- Divides dirty from clean air near the top of a filter bay. A cartridge seals upward against its underside, and 3,113 m³/h pass through.
- Datum: the bay's centre, y toward the door.
- Bay walls: inner faces at x = ±397 and y = ±359; inside radius 3 in the two rear corners.
- Cartridge: axis at x = 0, y = -35. Its sponge gasket is a ring 20 wide on a mean diameter of 550, and pushes up with 1,400 N.
- Stiffening ribs stand on top at x = ±280, with a tie between them at y = 235.
- A 16 mm pressure standpipe passes through at x = 340, y = 190.
- Oil mist below; any gap lets it past the filter.
- Suction above: up to 5 kPa across the sheet, with the cartridge clogged and the blower at shut-off.
- Three per collector, 240 a year.

What matters here is a flat, tight face for the cartridge's gasket. I use one 3 mm S235 sheet, laser cut to fill the bay, 794 x 718 mm, and welded in all round. Its rear corners are rounded to 3 mm to fit the folds. It is painted with the bay.

The port is 480 mm across. Its edge lies 25 mm inside the gasket, so the whole ring bears on flat sheet even if the cartridge sits a little off centre. Air passes at 0.865 m³/s / 0.181 m² = 4.8 m/s.

The sheet can be thin because the gasket runs close to a support on every side: the ribs, the tie and, 49 mm behind its mean line, the back wall. The gasket pushes with 1,400 / 1,728 = 0.81 N per mm, so at the back its push alone gives 0.81 x 49 / 1.5 = 26 N/mm². The full suction lifts the cartridge with 0.005 x 237,600 = 1,190 N. Even if all of that came on the gasket too, it would push with 2,590 / 1,728 = 1.5 N per mm; with the suction on the sheet behind it, that makes (1.5 x 49 + 0.005 x 49² / 2) / 1.5 = 53 N/mm², against a yield point of 235.

The standpipe's hole is 16.2 mm, a close fit that a weld can seal.

The part in build123d (millimetres):

```python
"""Tube sheet. Divides dirty from clean air; the cartridge seals against its underside."""

from build123d import *

SHEET = 3
WELD_PLAY = 0.2  # of a bar that is welded into a hole
BAY_W, DEPTH = 800, 724
LENGTH = 3 * BAY_W
SIDE = DEPTH / 2
IN_X, IN_Y = BAY_W / 2 - SHEET, SIDE - SHEET  # inner faces of a bay
PORT_D = 480
TAP_AT = (340, 190)  # pressure standpipe
CART_Y = -35
PANEL_BOSS = 16
UP = (Align.CENTER, Align.CENTER, Align.MIN)


def holes(places, d, plane=Plane.XY, depth=LENGTH):
    """Holes square to the plane, to that depth on either side of it."""
    with Locations(plane), Locations(*places):
        Cylinder(d / 2, 2 * depth, mode=Mode.SUBTRACT)


with BuildPart() as sheet:
    Box(2 * IN_X, 2 * IN_Y, SHEET, align=UP)
    fillet(sheet.edges().filter_by(Axis.Z).group_by(Axis.Y)[0], SHEET)
    holes([(0, CART_Y)], PORT_D)
    holes([TAP_AT], PANEL_BOSS + WELD_PLAY)

result = sheet.part
```
